A small motor stands nose down on a gear case in a toy robot's foot. Something must hold its tail, centred and pressed down. Sizes are in mm from the motor's axis and from the end face of its tail.

- Tail: 19.1 across fore and aft, with flats 14.1 apart, over the last 5. The can before it is 20.1 by 15.1.
- On the end face: a bearing up to 10 across, and two solder tags at 6.6 ahead and behind, 2 wide and 3 long. Wires are soldered to them.
- Two posts of the gear case, 14.8 ahead and behind, end 4.6 short of the tail's end face. Each has a 2.05 pilot hole.
- A boss about 6 across stands 22 ahead. Behind the tail at least 2.5 is free.
- Motor torque at standstill: 3.6 mN m.
- The motor must come out again for repair.
- 200,000 a year.

I make a shallow cup with two ears and let the posts' screws pull it down. It is moulded in acetal, which is tough enough to be drawn down by its ears without cracking.

The cup is 4.5 mm deep and the posts end 4.6 mm short of the tail's end. The ears therefore hang 0.1 mm above the posts when the cup's floor touches the motor. With a plain floor that is too little: the 25 mm motor and the 20.4 mm moulded posts can together be some 0.3 mm off, and a motor more than 0.1 mm short would stay loose endwise. So four pips stand on the ledge, two along each flat, where it is 1.8 mm wide, for the screws to crush against the tail. They are 0.3 mm high, 0.8 mm across at the foot and 0.2 mm at the tip, and still press on a motor up to 0.1 + 0.3 = 0.4 mm short. With every part at its drawn size, the screws have these 0.4 mm to close: the pips crush, the ears bend a little, and the motor is clamped, not just the posts. Once crushed the pips stay so, and a new motor in a repair gets a new cap.

Inside, the cup is 19.2 by 14.2 mm at its floor, 0.05 mm clear of the tail all round, and opens by 3° so that it finds the tail by itself. The flats keep the motor from turning.

A window of 16.4 by 10.6 mm clears the bearing and both tags, and leaves a ledge about 1.2 mm wide at its narrowest to press on. The floor is 1.2 mm thick, inside the 2.5 mm that is free. The ears are 2 mm thick and end 18 mm from the axis, short of the boss ahead.

The part in FreeCAD (millimetres):

```python
"""Motor cap. Two screws draw it over the motor's tail: it centres the tail and holds the motor down on the case.

The origin is on the wheel axle, at the gear case's seam. The motor's axis lies at y = 48, z = 0, and its tail's end face at x = -32.9; ahead is +y.
"""

import math
import FreeCAD as App
import Part
from FreeCAD import Vector

DRAFT = 1.2
OUT = Vector(1, 0, 0)
IN = Vector(-1, 0, 0)
CLEAR_D = 2.8
MODULE = 0.5
PINION_TEETH = 12
WHEEL_TEETH = 36
STAGES = 4
GEAR_SPACING = MODULE * (PINION_TEETH + WHEEL_TEETH) / 2
CASE_ROOM = 6.2
CASE_WALL = 1.7
MOTOR_D = 20.1
MOTOR_FLATS = 15.1
MOTOR_L = 25
MOTOR_Y = STAGES * GEAR_SPACING
MOTOR_SCREWS = [MOTOR_Y + side * 14.8 for side in (-1, 1)]
MOTOR_CAP_DEEP = 4.5
MOTOR_CAP_WALL = 1.2
MOTOR_CAP_X, MOTOR_CAP_WINDOW = CASE_ROOM + CASE_WALL + MOTOR_L - MOTOR_CAP_DEEP, (16.4, 10.6)  # the window clears both tags and a rear bearing of 10
EAR_T = 2
PIP_D, PIP_H, PIPS = 0.8, 0.3, [(y, z) for y in (-4, 4) for z in (-6.2, 6.2)]  # on the ledge, from the motor's axis: the screws crush them against the tail


def tan(degrees):
    return math.tan(math.radians(degrees))


def line(a, b):
    return Part.LineSegment(a, b).toShape()


def arc(a, b, c):
    return Part.Arc(a, b, c).toShape()


def oblong(x, y0, y1, z0, z1, radius):
    """A closed wire across the x axis, each corner rounded by the radius."""
    corners = [(y1 - radius, z0 + radius, -90), (y1 - radius, z1 - radius, 0),
               (y0 + radius, z1 - radius, 90), (y0 + radius, z0 + radius, 180)]
    stops = []
    for y, z, start in corners:
        angles = [math.radians(start + turn) for turn in (0, 45, 90)]
        stops.append([Vector(x, y + radius * math.cos(a), z + radius * math.sin(a)) for a in angles])
    edges = []
    for stop, after in zip(stops, stops[1:] + stops[:1]):
        edges += [arc(*stop), line(stop[-1], after[0])]
    return Part.Wire(edges)


def prism(y0, y1, z0, z1, radius, low, high):
    """A drafted extrusion from x = -low to -high. It narrows along the pull."""
    inset = (high - low) * tan(DRAFT)
    return Part.makeLoft([
        oblong(-low, y0, y1, z0, z1, radius),
        oblong(-high, y0 + inset, y1 - inset, z0 + inset, z1 - inset, radius - inset),
    ], True, True)


def motor_outline(x, grow=0):
    radius, flat = MOTOR_D / 2 + grow, MOTOR_FLATS / 2 + grow
    half = math.sqrt(radius ** 2 - flat ** 2)
    a, b = Vector(x, MOTOR_Y + half, -flat), Vector(x, MOTOR_Y + half, flat)
    c, d = Vector(x, MOTOR_Y - half, flat), Vector(x, MOTOR_Y - half, -flat)
    return Part.Wire([
        arc(a, Vector(x, MOTOR_Y + radius, 0), b),
        line(b, c),
        arc(c, Vector(x, MOTOR_Y - radius, 0), d),
        line(d, a),
    ])


def motor_cap_hollow():
    """Round the motor's end cap, and the window behind it."""
    (wide, high), tail = MOTOR_CAP_WINDOW, MOTOR_CAP_X + MOTOR_CAP_DEEP
    length = MOTOR_CAP_DEEP + 1
    cup = Part.makeLoft([motor_outline(-tail, -0.45), motor_outline(-tail + length, -0.45 + length * tan(3))], True, True)
    return [cup, prism(MOTOR_Y - wide / 2, MOTOR_Y + wide / 2, -high / 2, high / 2, 4, tail - 1, tail + MOTOR_CAP_WALL)]


length = MOTOR_CAP_DEEP + MOTOR_CAP_WALL
grow = MOTOR_CAP_WALL - 0.25
cap = Part.makeLoft([
    motor_outline(-MOTOR_CAP_X, grow),
    motor_outline(-MOTOR_CAP_X - length, grow - length * tan(DRAFT)),
], True, True)
ears = prism(MOTOR_SCREWS[0] - 3.2, MOTOR_SCREWS[1] + 3.2, -3.3, 3.3, 3, MOTOR_CAP_X, MOTOR_CAP_X + EAR_T)
cap = cap.fuse(ears).removeSplitter()

holes = [Part.makeCylinder(CLEAR_D / 2, 4, Vector(1 - MOTOR_CAP_X, y, 0), IN) for y in MOTOR_SCREWS]
for tool in motor_cap_hollow() + holes:
    cap = cap.cut(tool)

floor = -MOTOR_CAP_X - MOTOR_CAP_DEEP
pip_r, pip_h = PIP_D / 2 + 0.1, PIP_H + 0.1
pips = [Part.makeCone(pip_r, pip_r - pip_h * tan(45), pip_h, Vector(floor - 0.1, MOTOR_Y + y, z), OUT) for y, z in PIPS]  # rooted 0.1 deep in the floor
cap = cap.multiFuse(pips).removeSplitter()

result = cap
Part.show(result)
```
